- Former for the trip coil of a breaker's earth leakage unit.
- Winding: 3,600 turns of enamelled wire, 0.08 mm over the enamel, machine wound.
- Inside: a 5 mm steel plunger must slide freely.
- Outside: a steel U-frame with 21 mm between its legs. The legs are 13 mm wide and 1.5 mm thick, and the frame's floor is 7 mm below the coil's axis.
- Terminals: two 0.8 × 6 mm pins, pressed in and soldered, to one side of the leg farthest from the plunger's entry. They see 565 V peak.
- The bobbin must not turn in the frame, or the leads would break.
- One a breaker, 50,000 a year.

Soldering at the pins and 565 V between them point to a heat-resistant insulator that fills thin walls: glass-filled PBT.

The bore is 5.2 mm for the plunger. A 1.1 mm wall gives a 7.4 mm barrel, and 1 mm flanges of 11.5 mm diameter clear the frame's floor by 1.25 mm. Wound to 11.2 mm, the space is 1.9 × 18.8 = 36 mm². The wire needs 3,600 × 0.08² = 23 mm², about 65 %, which machine winding reaches.

The length of 20.8 mm leaves 0.2 mm in the frame.

The last flange carries a block for the pins, set 7 mm apart. It lies beside the frame's leg with 0.2 mm of play, so it also stops the bobbin from turning.

The mould splits along the axis, which frees the flanges. Pins from the ends form the bore and the terminal holes.

CAD program (CadQuery, mm):

```python
"""Bobbin. Its last flange carries a block for two terminal pins, which lies against the frame."""

import cadquery as cq

SIDES = (-1, 1)
PLAY = 0.2
STEEL_T = 1.5
COIL_L = 24
PLUNGER_D = 5
BOBBIN_L = COIL_L - 2 * STEEL_T - PLAY
BOBBIN_D = (7.4, 11.5)
COIL_PIN, PIN_BLOCK, COIL_PINS = (0.8, 6), (3, 11, 2.5), [(-8.2, s * 3.5) for s in SIDES]

(barrel, flange), (w, h, length), x = BOBBIN_D, PIN_BLOCK, COIL_PINS[0][0]

spool = (
    cq.Workplane("XY")
    .circle(flange / 2)
    .extrude(1)
    .faces(">Z")
    .workplane()
    .circle(barrel / 2)
    .extrude(BOBBIN_L - 2)
    .faces(">Z")
    .workplane()
    .circle(flange / 2)
    .extrude(1)
)
tongue = (
    cq.Workplane("XY")
    .workplane(offset=BOBBIN_L - 1)
    .center((x - w / 2) / 2, 0)
    .rect(w / 2 - x, h)
    .extrude(1)
)
pin_block = (
    cq.Workplane("XY")
    .workplane(offset=BOBBIN_L)
    .moveTo(x, 0)
    .rect(w, h)
    .pushPoints(COIL_PINS)
    .circle(COIL_PIN[0] / 2)
    .extrude(length)
)
bobbin = (
    spool.union(tongue)
    .union(pin_block)
    .faces("<Z")
    .workplane(origin=(0, 0, 0))
    .hole(PLUNGER_D + PLAY)
)

result = bobbin
```
